Under the left side of an armchair's 26 mm seat, a bearer must deepen the sockets of two legs and an arm post, and keep the post from lifting out. Positions are millimetres (outward, rearward) from the seat's centre, on its flat underside: 28 mm leg tenons pass at (176, -140), running down 9° out and 9° forward, and at (169, 150), 10° out and 18° back; the 24 mm post arrives at (203, 67), running down 21° inward and 24° rearward, and ends 14 mm below the seat along its axis. The legs bring 27 Nm each and the post up to 80 Nm; the seat's edge lies at least 245 mm out from 180 ahead to 130 behind, closing to 202 at 192 behind, the bearer should stay out of sight indoors, and 6,000 are needed a year.

I rout it from ash, with the grain laid along the seat's so that both swell alike. It is 22 mm thick where the post lands: the slanted socket reaches 18 mm down, leaving 4 mm under its floor.

The legs need less, so the underside bevels to 5 mm in front and 7 mm behind, which hides the ends and saves weight. About 9 mm remains along the front leg's axis and 15 mm along the rear one's. The plan is 372 mm long and 84 mm at its widest, inside the seat's edge all along.

Glue holds it to the seat, helped by two 4 × 40 mm screws placed in the full thickness. A third screw runs up the post's axis through 9 mm of wood and draws the post on to its floor. Its head sits in a 10 mm recess, because the post leans and the cleat's face is not square to it.

The part in FreeCAD (millimetres):

```python
"""Left cleat, left as seen from the front.

The origin is the seat's centre at its top, 26 above the underside that the cleat is glued to; x points right, y rearward, z up, square to the seat.
"""

import FreeCAD as App
import Part
from FreeCAD import Vector
from math import cos, radians, sin, tan

LEFT = -1
SEAT_H = 450
SEAT_T = 26
SEAT_CANT = 3  # lower at the back
SEAT_BACK = 264
CLEAT_X, CLEAT_FRONT, CLEAT_BACK, CLEAT_T = 145, -180, 192, 22  # inner edge, ends, thickness
CLEAT_OUTLINE = [(CLEAT_X, CLEAT_FRONT, 15), (CLEAT_X, CLEAT_BACK, 15), (194, CLEAT_BACK, 15), (232, 85, 150), (202, CLEAT_FRONT, 15)]  # (x, y, radius)
CLEAT_BEVELS = [(CLEAT_FRONT, 5), (0, CLEAT_T), (110, CLEAT_T), (CLEAT_BACK, 7)]  # (y, thickness)
CLEAT_SCREWS = [(185, 12), (168, 100)]  # (x, y)
SCREW_L = 40
SCREW_HEAD = 8
SCREW_CLEAR = 4.2
SCREW_RECESS = 10
CROWN_Y, CROWN_Z = 367, 1026
RECLINE = 25
HOOP, HOOP_STRAIGHT = [(220, 50), (370, 35)], 67
ELBOW_R, ELBOW_TURN, ARM_L = 145, 90 - RECLINE, 167
POST_D = 24
POST_FOOT = (213, 55)
POST_FROM_HAND = 65
POST_BELOW, POST_SCREW_Z = 44, 53  # the tenon passes through the seat and is screwed down on its socket's floor in the cleat
POST_OUT = 5
FRONT, REAR = ENDS = ((176, -140), 9, -12), ((169, 150), 10, 15)  # (x, y) on the seat's underside, splay and rake in degrees from the vertical
LEG_TENON_D = 28  # on the leg's axis; it passes through the cleat and bears on its socket's floor in the seat
LEG_TENON = {FRONT: (-14, 20), REAR: (-21, 18)}  # shoulder and end, from the seat's underside
REACH = 80  # a socket is cut this far from its bottom


def pos(x, y, z):
    return App.Placement(Vector(x, y, z), App.Rotation())


def turned(axis, angle):
    return App.Placement(Vector(0, 0, 0), App.Rotation(axis, angle))


def aim(start, toward):
    """A place at start whose z points at toward."""
    return App.Placement(start, App.Rotation(Vector(0, 0, 1), toward - start))


def point(place, x=0, y=0, z=0):
    return place.multVec(Vector(x, y, z))


def handed(p, side):
    return Vector(side * p.x, p.y, p.z)


def hoop_end():
    """The place at the end of the hoop's tangent arcs and straight, with x along it."""
    x, y, heading = 0, 0, 0
    for radius, turn in HOOP:
        a, b = radians(heading), radians(heading + turn)
        x += radius * (sin(b) - sin(a))
        y += radius * (cos(b) - cos(a))
        heading += turn
    x += HOOP_STRAIGHT * cos(radians(heading))
    y -= HOOP_STRAIGHT * sin(radians(heading))
    return pos(x, y, 0) * turned(Vector(0, 0, 1), -heading)


X_AXIS, Y_AXIS = Vector(1, 0, 0), Vector(0, 1, 0)
FLIP = turned(X_AXIS, 180)
SEAT = pos(0, 0, SEAT_H) * turned(X_AXIS, -SEAT_CANT)
TO_SEAT = turned(X_AXIS, SEAT_CANT) * pos(0, 0, -SEAT_H)
BOW = pos(0, CROWN_Y, CROWN_Z) * turned(X_AXIS, 90 - RECLINE)
ELBOW = hoop_end()
ARM = ELBOW * pos(0, 0, ELBOW_R) * turned(Y_AXIS, -ELBOW_TURN) * pos(0, 0, -ELBOW_R)


def post(side):
    """Place of a post, from its foot on the seat to its tip in the bow."""
    tip = point(ARM, ARM_L - POST_FROM_HAND, POST_OUT)
    start = handed(point(SEAT, *POST_FOOT), side)
    end = handed(point(BOW, tip.x, tip.y, tip.z), side)
    return TO_SEAT * aim(start, end)


def leg(end, side):
    """Place of a leg (at the seat's underside, z up the leg)."""
    (x, y), splay, rake = end
    top = point(SEAT, side * x, y, -SEAT_T)
    up = Vector(-side * tan(radians(splay)), -tan(radians(rake)), 1)
    return TO_SEAT * aim(top, top + up)


side = LEFT

outline = [Vector(side * x, y, -SEAT_T) for x, y, _ in CLEAT_OUTLINE]
cleat = Part.Face(Part.makePolygon(outline + outline[:1])).extrude(Vector(0, 0, -CLEAT_T))
for x, y, radius in CLEAT_OUTLINE:
    corner = Vector(side * x, y, -SEAT_T - CLEAT_T / 2)
    edges = [e for e in cleat.Edges if e.CenterOfMass.isEqual(corner, 0.001)]
    cleat = cleat.makeFillet(radius, edges)

profile = [(y, -SEAT_T - t) for y, t in CLEAT_BEVELS] + [(CLEAT_BACK, 0), (CLEAT_FRONT, 0)]
profile = [Vector(-SEAT_BACK, y, z) for y, z in profile]
bevels = Part.Face(Part.makePolygon(profile + profile[:1])).extrude(Vector(2 * SEAT_BACK, 0, 0))
cleat = cleat.common(bevels)

# sockets: (place of the bottom with z toward the mouth, diameter)
post_screw = post(side) * pos(0, 0, -POST_SCREW_Z)
sockets = [(leg(end, side) * pos(0, 0, LEG_TENON[end][1]) * FLIP, LEG_TENON_D) for end in ENDS]
sockets += [(post(side) * pos(0, 0, -POST_BELOW), POST_D), (post_screw * FLIP, SCREW_RECESS)]
for place, d in sockets:
    socket = Part.makeCylinder(d / 2, REACH)
    socket.Placement = place
    cleat = cleat.cut(socket)

# a countersunk clearance hole at each screw's head
cleat_screws = [pos(side * x, y, -SEAT_T - CLEAT_T) for x, y in CLEAT_SCREWS]
for place in (*cleat_screws, post_screw):
    hole = Part.makeCylinder(SCREW_CLEAR / 2, SCREW_L)
    countersink = Part.makeCone(SCREW_HEAD / 2, 0, SCREW_HEAD / 2)
    for tool in (hole, countersink):
        tool.Placement = place
        cleat = cleat.cut(tool)

result = cleat.removeSplitter()
Part.show(result)
```
